A small probe station draws its vacuum from an outside pump. This part shares one hose among three hand valves, and hangs under the station's base plate.

- Pressure inside: 680 mbar absolute; room air outside.
- Mounting: flat underside of the base, with two M4 threads 34 mm apart and 7.5 mm deep. They lie in a line parallel to the base's rear edge and 8 mm in front of it.
- The bench is 35 mm below that underside.
- Hoses: the pump's hose arrives from the rear. Three hoses leave toward the front.
- Each hose has a bought barb fitting: M5, thread 4 mm long, hexagon 7 mm across flats, bore 1.3 mm, sealed by a gasket on a flat face.
- The part must not throttle the flow more than the fittings do.
- Quantity: 60 a year.

One inlet has to feed three outlets without leaks, and at sixty a year a drilled block does that with no mould. It is milled from 6061-T6 bar to 44 x 20 x 18 mm and anodised black, which leaves 17 mm to the bench.

A single 4.2 mm gallery runs in from one end, and an M5 set screw closes its mouth. A set screw has no gasket and would leak along its thread, so it goes in with anaerobic sealant. The ports meet the gallery from the front and rear faces. Its area is 13.9 mm² against 1.3 mm² in a fitting's bore, so the fittings set the flow.

The outlets are 10 mm apart. The fittings' hexagons measure 8.1 mm over corners, so neighbours clear each other by 1.9 mm. Each port is threaded 5 mm deep for the 4 mm thread, and the gasket seats on the milled face.

The gallery lies 2 mm in front of the block's middle. That leaves 2.25 mm of wall between the thread in its mouth and the mounting hole beside it, where a central gallery would leave 0.25 mm. The M4 heads are sunk in the underside.

The model, in FreeCAD:

```python
"""Manifold."""

import FreeCAD as App
import Part
from FreeCAD import Vector

X, Y, Z = Vector(1, 0, 0), Vector(0, 1, 0), Vector(0, 0, 1)


def both(size):
    return -size / 2, size / 2


CLEAR = {2: 2.4, 2.5: 2.9, 3: 3.4, 4: 4.5, 5: 5.5, 6: 6.6, 10: 11}  # ISO 273
COUNTERBORE = {2: 4.2, 2.5: 5, 3: 6, 4: 8, 5: 10, 6: 11, 10: 18}
SUNK = {2: 2.2, 2.5: 2.7, 3: 3.2, 4: 4.3, 6: 6.5}  # a counterbore that just hides the head
MANIFOLD = (44, 20, 18)
GALLERY_Y, GALLERY_L, GALLERY_D, BRANCH_D = -2, 37, 4.2, 4.15
MANIFOLD_PORTS_X, MANIFOLD_INLET_X = (-7, 3, 13), -2
MANIFOLD_SCREWS = [(x, 5) for x in both(34)]


def level(points, z):
    return [(x, y, z) for x, y in points]


def drill(shape, places, along, d, depth):
    for at in places:
        shape = shape.cut(Part.makeCylinder(d / 2, depth, Vector(*at), along))
    return shape


def counterbore(shape, places, along, d, depth):
    shape = drill(shape, places, along, CLEAR[d], depth)
    return drill(shape, places, along, COUNTERBORE[d], SUNK[d])


length, width, height = MANIFOLD
manifold = Part.makeBox(length, width, height, Vector(-length / 2, -width / 2, -height))
manifold = drill(manifold, [(length / 2, GALLERY_Y, -height / 2)], -X, GALLERY_D, GALLERY_L)
manifold = drill(manifold, [(length / 2, GALLERY_Y, -height / 2)], -X, 5, 6)
outlets = [(x, -width / 2, -height / 2) for x in MANIFOLD_PORTS_X]
inlet = (MANIFOLD_INLET_X, width / 2, -height / 2)
for ports, along, reach in (outlets, Y, width / 2 + GALLERY_Y), ([inlet], -Y, width / 2 - GALLERY_Y):
    manifold = drill(manifold, ports, along, 5, 5)
    manifold = drill(manifold, ports, along, BRANCH_D, reach)
manifold = counterbore(manifold, level(MANIFOLD_SCREWS, -height), Z, 4, height)

result = manifold.removeSplitter()
Part.show(result)
```
